A 12 kg battery slides into the robot from behind and has to meet a plug at the far end. Two rails on the deck, one under each side, carry and guide it.

Measure from the deck's top face and the battery's centre line. The pack is an aluminium box 180 wide, 165 high and 288 long. It comes in over a sill 18 mm above the deck. The plug gives way by 1.5 mm sideways. A sheet wall stands 107 mm from the centre line, and there are 300 mm between the plug's wall and the tail. The deck is 3 mm steel and can be drilled anywhere; its underside is accessible.

People change packs in the dark, in the rain and in a hurry. Shocks reach 3 g. 120 rails a year, preferably one part for both sides.

People will push a wet pack in at an angle, so the rail has to slide dry and find the pack by itself. Acetal does the first and doesn't scratch the box.

The floor is 20 mm high, 2 mm above the sill, so a pack on the rails clears the sill. If the floor ended square, a pack pushed in along the sill would run into a 2 mm step. So both ends have a bevel beside the fence, 4 mm deep over 20 mm, which starts 2 mm below the sill and lifts the pack onto the floor. Beside it stands a fence 10 thick and 12 high. Set 0.4 mm from the pack, it keeps the plug well within its 1.5 mm. At its ends the fence is relieved by 3 mm over 20 mm, which opens the mouth. The bevel runs right up to the relieved face, so a pack that comes in off centre meets no step there either. Both ends are alike, so one part turned round serves the other side.

It is 30 wide and 280 long. At 3 g each rail bears 177 N on some 3,260 mm² between the bevels, next to nothing. Three M5 threads from below, 14 deep, keep screw heads out of the pack's way. Milled from bar.

CAD program (build123d, mm):

```python
"""Battery rail. The pack slides on its floor, and its fence leads the pack onto the plug.
z = 0 is the deck's top face; x = 0 is the rail's own middle, 85.4 from the battery's centre line, with the fence on the far side."""

from build123d import *

BATTERY_RAIL, RAIL_FLOOR, RAIL_FENCE, RAIL_LEAD, RAIL_SCREW_PITCH, RAIL_THREAD = (30, 280, 32), 20, 10, (3, 20), 110, 14
RAIL_BEVEL = (4, 20)  # depth and run: it starts 2 below the sill, and lifts the pack onto the floor
PITCH = {2: 0.4, 2.5: 0.45, 3: 0.5, 4: 0.7, 5: 0.8, 6: 1, 8: 1.25}
UP, LEFT = (0, 0, 1), (1, 0, 0)
ON_END = (Align.CENTER, Align.CENTER, Align.MIN)
CUT = Mode.SUBTRACT


def facing(point, way, across=None):
    """A place whose z runs along way."""
    return Plane(point, x_dir=across, z_dir=way).location


def boss(points, way, d, length, mode=Mode.ADD):
    with Locations(*[facing(point, way) for point in points]):
        Cylinder(d / 2, length, align=ON_END, mode=mode)


def drill(points, way, d, depth):
    boss(points, way, d, depth, CUT)


def tap(points, way, d, depth):
    """Blind threads, with the tap drill's run beyond them."""
    drill(points, way, d, depth)
    drill(points, way, round(d - PITCH[d] + 0.01, 1), depth + 2 * PITCH[d])


def outline(points):
    """A flat face through (u, v) or, at a rounded corner, (u, v, radius)."""
    face = Face(Wire.make_polygon([point[:2] for point in points]))
    face = face if face.normal_at().Z > 0 else Face(Wire.make_polygon([point[:2] for point in points[::-1]]))
    for u, v, *radius in points:
        if radius and radius[0]:
            face = face.fillet_2d(radius[0], [face.vertices().sort_by_distance((u, v, 0))[0]])
    return face


def across_x(face, x0, x1, mode=Mode.ADD):
    """Extrudes a (y, z) face from x0 to x1."""
    return extrude(Plane.YZ.offset(x0) * face, x1 - x0, dir=LEFT, mode=mode)


def across_z(face, z0, z1, mode=Mode.ADD):
    return extrude(Plane.XY.offset(z0) * face, z1 - z0, dir=UP, mode=mode)


def rail_fence():
    (w, length, _), (lead, run) = BATTERY_RAIL, RAIL_LEAD
    inside, end = w / 2 - RAIL_FENCE, length / 2
    return outline([(w / 2, -end), (w / 2, end), (inside + lead, end), (inside, end - run), (inside, run - end), (inside + lead, -end)])


with BuildPart() as rail:
    w, length, h = BATTERY_RAIL
    (drop, run), end = RAIL_BEVEL, length / 2
    across_x(outline([(-end, 0), (end, 0), (end, RAIL_FLOOR - drop), (end - run, RAIL_FLOOR), (run - end, RAIL_FLOOR), (-end, RAIL_FLOOR - drop)]), -w / 2, w / 2)
    across_z(rail_fence(), 0, h)  # from the deck up, so that the bevels end at its relieved faces
    tap([(0, k * RAIL_SCREW_PITCH, 0) for k in (-1, 0, 1)], UP, 5, RAIL_THREAD)

result = rail.part
```
